- Carries the return spring of a sliding lock pin and keeps the pin square. Datum: the pin's axis at rest.
- Pin: just under 5 mm, held across the rod's line.
- Behind it, a fixed wall lies between 38 and 42 mm from the datum, with a 4.2 mm hole for the rod.
- Spring: 4.8 mm inside and 6.2 mm outside, 34 mm long as fitted against the wall; 8 N at rest, 17 N at full travel.
- Travel: 15.5 mm toward the wall, by hand.
- At rest the front end lies between two ears 9 mm apart. After a full push it may return 2.5 mm off centre and must still find the gap.
- The rest position must be adjustable from behind the wall, and must hold its setting.
- 1,200 a year; no regular greasing.

Free-cutting brass turns quickly and slides dry in the wall's hole. Starting from 8 mm hexagon bar gives flats for nothing: two of them face the ears with 0.5 mm of room each side, and they locate the rod when the 5 mm cross hole is drilled.

The head is 8 mm long, centred on the pin, so its rear face is the spring's seat, 34 mm from the wall. In front, a 5 mm cone narrows to 3 mm. In a 9 mm gap that tip still enters when it is 3 mm off centre.

The 4 mm shank fits inside the spring and runs 52 mm back from the pin's axis, 10 mm past the wall. Its last 12 mm is threaded M4 for a self-locking nut. The nut meets the wall's back face and sets where the pin comes to rest. A 0.6 mm chamfer on the tail starts the nut.

The part in CadQuery (millimetres):

```python
"""Guide rod. Carries the spring and keeps the lock pin, which passes through two flats of its head, square to its travel. The nut on its tail is the pin's stop."""

import math
import cadquery as cq


def cos(degrees):
    return math.cos(math.radians(degrees))


M4 = 4
LEAD_IN = 0.4  # chamfer at the mouth of the cross hole
LOCK_D = 5
GUIDE_HEX = 8
GUIDE_HEAD_L = 8
GUIDE_D = M4
GUIDE_L = 48
GUIDE_POINT = 0.6
GUIDE_NOSE_L, GUIDE_NOSE_D = 5, 3  # a cone leads the head back in between the ears
GUIDE_FRONT, GUIDE_CORNERS = GUIDE_HEAD_L / 2 + GUIDE_NOSE_L, GUIDE_HEX / cos(30)

nose = (
    cq.Workplane("XZ")
    .polyline([
        (GUIDE_NOSE_D / 2, -GUIDE_FRONT),
        (GUIDE_CORNERS / 2, -GUIDE_FRONT),
        (GUIDE_CORNERS / 2, -GUIDE_HEAD_L / 2),
    ])
    .close()
    .revolve(360, (0, 0), (0, 1))
)
rod = cq.Workplane("XY").circle(GUIDE_D / 2).extrude(GUIDE_HEAD_L / 2 + GUIDE_L)

result = (
    cq.Workplane("XY", origin=(0, 0, -GUIDE_FRONT))
    .polygon(6, GUIDE_CORNERS)
    .extrude(GUIDE_NOSE_L + GUIDE_HEAD_L)
    .cut(nose)
    .union(rod)
    .edges(">Z")
    .chamfer(GUIDE_POINT)
    .faces(">Y")
    .workplane(origin=(0, 0, 0))
    .cskHole(LOCK_D, LOCK_D + 2 * LEAD_IN, 90)
)
```
